In splashed oil, this box for a pump's reducer carries one end of the crankshaft and the inner end of the input pinion; 300 are needed a year. Measured outwards from the crankcase's side face, and forward and up from the crank axis, the case has a 156 mm bore, eight M10 holes on a 174 mm circle from 22.5 degrees, and 12 mm oil ways at (0, ±90), under a 0.5 mm gasket; the crank's 140 x 33 mm bearing lies at -40 to -7 mm, under up to 55 kN. The 176 mm wheel's teeth lie at 31 to 92 mm and its 112 mm hub at 4 to 85 mm, the 82 mm pinion is 123 mm ahead with its 85 x 19 mm bearing at 10 to 29 mm under 9 kN, and a cover joins at 87 mm with M10 screws at (-121, 0), (-68, ±101), (70, ±103), (183, ±52) and 10 mm dowels at (0, ±120).

The 55 kN from the crank shouldn't hang on screws. The housing therefore has a 155.95 mm spigot, 40.5 mm long, that enters the crankcase bore and holds the bearing inside it. The load passes through an 8 mm wall straight into the case.

Grey iron suits a stiff, cored box: sand cast with 1.5 degrees of draft and 3 mm of stock, then bored. The bearing seat is 33.4 mm deep, for 0.4 mm of end float. The pinion's bearing has a blind seat in the floor.

The eight case screws go in from inside. Their seats are sunk so that 10 mm heads end 2 mm short of the wheel's teeth. The pear-shaped wall is 11.5 mm thick, enough for an O-ring groove 4.8 mm wide in the joint, while lugs outside it carry the cover's screws and dowels. Two 12 mm ways link the oil with the crankcase.

CAD program (CadQuery, mm):

```python
"""Reducer housing.

The origin is on the crank axis, 172 mm inside the crankcase's side face; x runs outwards, y forward and z up.
"""

from math import cos, radians, sin, sqrt, tan
import cadquery as cq

SIDES = (-1, 1)
STOCK = 3  # on the machined faces of castings
THREADS = {10: (1.5, 8.5)}  # pitch, tap drill
CLEAR = {10: 11}
SPOT = {10: 18}
FACE_GROOVE_W = 4.8
FACE_GROOVE_H = 2.8
SLIP = 0.05
PIN_TIGHT = 0.02
END_FLOAT, LEAD_IN = 0.4, 1.2  # seats are this much deeper than what sits in them; depth of the 30 degree cone that leads the crank's bearing in
MAIN_OD = 140
MAIN_W = 33
MAIN_X = 132
MAIN_SEAT = MAIN_W + END_FLOAT
MAIN_BORE = MAIN_OD + 0.04
PAD_X = 172
OPENING_D = 156
GASKET_T = 0.5
SIDE_SCREWS = [(87 * cos(radians(a + 22.5)), 87 * sin(radians(a + 22.5))) for a in range(0, 360, 45)]
OIL_WAYS, OIL_WAY_D = [(0, -90), (0, 90)], 12  # to the crankcase
COVER_X = PAD_X + GASKET_T
COVER_R = 106
RELIEF_D = 128
SPIGOT_L = COVER_X - MAIN_X
CENTRES = 123
BOX_R = 115
BOX_FRONT_R = 73
BOX_WALL = 11.5
BOX_RING_IN = 6
BOX_FLOOR = 201
BOX_SPLIT = 259
BOX_SCREWS = [(-121, 0)] + [(y, s * z) for y, z in ((-68, 101), (70, 103), (183, 52)) for s in SIDES]
BOX_DOWELS, BOX_LUGS = [(0, -120), (0, 120)], [(-116, -20), (201, 0)]
BOX_SEAT = 191
BOX_LUG_L = 68
PILOT = (45, 85, 19)
PILOT_SEAT = PILOT[2] + END_FLOAT
PILOT_BORE = PILOT[1] + 0.03


def posts(x, places, d, length):
    """Cylinders along x, towards -x if the length is negative."""
    return cq.Workplane("YZ", origin=(x, 0, 0)).pushPoints(places).circle(d / 2).extrude(length)


def cone(x, way, d, length, draft):
    """A cone on the main axis that narrows from x towards way (1 or -1)."""
    return cq.Solid.makeCone(
        d / 2, d / 2 - length * tan(radians(draft)), length, cq.Vector(x, 0, 0), cq.Vector(way, 0, 0)
    )


def pear(x, inset=0):
    """The reducer's outline round wheel and pinion, facing -x."""
    big, small = BOX_R - inset, BOX_FRONT_R - inset
    u = (big - small) / CENTRES
    v = sqrt(1 - u * u)
    return (
        cq.Workplane(cq.Plane(origin=(x, 0, 0), xDir=(0, 1, 0), normal=(-1, 0, 0)))
        .moveTo(big * u, big * v)
        .threePointArc((-big, 0), (big * u, -big * v))
        .lineTo(CENTRES + small * u, -small * v)
        .threePointArc((CENTRES + small, 0), (CENTRES + small * u, small * v))
        .close()
    )


def lug(y, z, x, d, length, tip):
    outward = (0, y - min(max(y - abs(z) / 3, 0), CENTRES), z)
    return (
        cq.Workplane(cq.Plane(origin=(x, y, z), xDir=outward, normal=(-1, 0, 0)))
        .center(-7, 0)
        .slot2D(14 + d, d)
        .extrude(length, taper=1.5)
        .faces("<X")
        .edges()
        .fillet(tip)
    )


def housing_outside():
    rim = BOX_SPLIT + STOCK
    outside = pear(rim).extrude(rim - COVER_X - 2, taper=1.5).faces("<X").edges().fillet(16)
    for y, z in BOX_SCREWS + BOX_LUGS:
        outside = outside.union(lug(y, z, rim, 26, BOX_LUG_L, 10))
    for y, z in BOX_DOWELS:
        outside = outside.union(lug(y, z, rim, 21, 38, 8))
    return outside.union(cone(190, -1, 2 * COVER_R + 1, 190 - COVER_X + STOCK, 1.5)).union(
        cone(COVER_X, -1, OPENING_D + 2 * STOCK + 1, SPIGOT_L + STOCK, 1.5)
    )


def housing_room():
    return (
        pear(BOX_SPLIT + STOCK, BOX_WALL)
        .extrude(BOX_SPLIT + STOCK - BOX_FLOOR, taper=1.5)
        .faces("<X")
        .edges()
        .fillet(3)
        .union(cone(BOX_FLOOR, -1, RELIEF_D, BOX_FLOOR - MAIN_X + 25, 1.1))
    )


housing = housing_outside().cut(housing_room())

# Machined ends
housing = housing.intersect(
    cq.Workplane("YZ", origin=(MAIN_X, 0, 0)).rect(600, 600).extrude(BOX_SPLIT - MAIN_X)
)

# Spigot and the face that seats on the crankcase
housing = housing.cut(
    cq.Workplane("YZ", origin=(MAIN_X, 0, 0))
    .circle(COVER_R + 5)
    .circle((OPENING_D - SLIP) / 2)
    .extrude(SPIGOT_L)
)

# Bearing seats
housing = (
    housing.cut(posts(MAIN_X, [(0, 0)], MAIN_BORE, MAIN_SEAT))
    .cut(cone(MAIN_X, 1, MAIN_BORE + 2 * LEAD_IN * tan(radians(30)), LEAD_IN, 30))
    .cut(posts(BOX_FLOOR + 1, [(CENTRES, 0)], PILOT_BORE, -(PILOT_SEAT + 1)))
    .cut(posts(BOX_FLOOR, [(CENTRES, 0)], PILOT[1] - 10, -(PILOT_SEAT + 1)))
)

# Side screws and oil ways
housing = (
    housing.cut(posts(COVER_X, SIDE_SCREWS, CLEAR[10], 35))
    .cut(posts(COVER_X, OIL_WAYS, OIL_WAY_D, 36))
    .cut(posts(BOX_SEAT, SIDE_SCREWS, SPOT[10], 60))
)

# Ring groove in the split face
groove = (
    pear(BOX_SPLIT, BOX_RING_IN - FACE_GROOVE_W / 2)
    .extrude(FACE_GROOVE_H)
    .cut(pear(BOX_SPLIT, BOX_RING_IN + FACE_GROOVE_W / 2).extrude(FACE_GROOVE_H))
)
housing = housing.cut(groove)

# Tapped holes and dowels in the split face
pitch, core = THREADS[10]
housing = (
    housing.cut(posts(BOX_SPLIT, BOX_SCREWS, 10, -20))
    .cut(posts(BOX_SPLIT, BOX_SCREWS, core, -(20 + 2.5 * pitch)))
    .cut(posts(BOX_SPLIT, BOX_DOWELS, 10 - PIN_TIGHT, -13))
)

result = housing
```
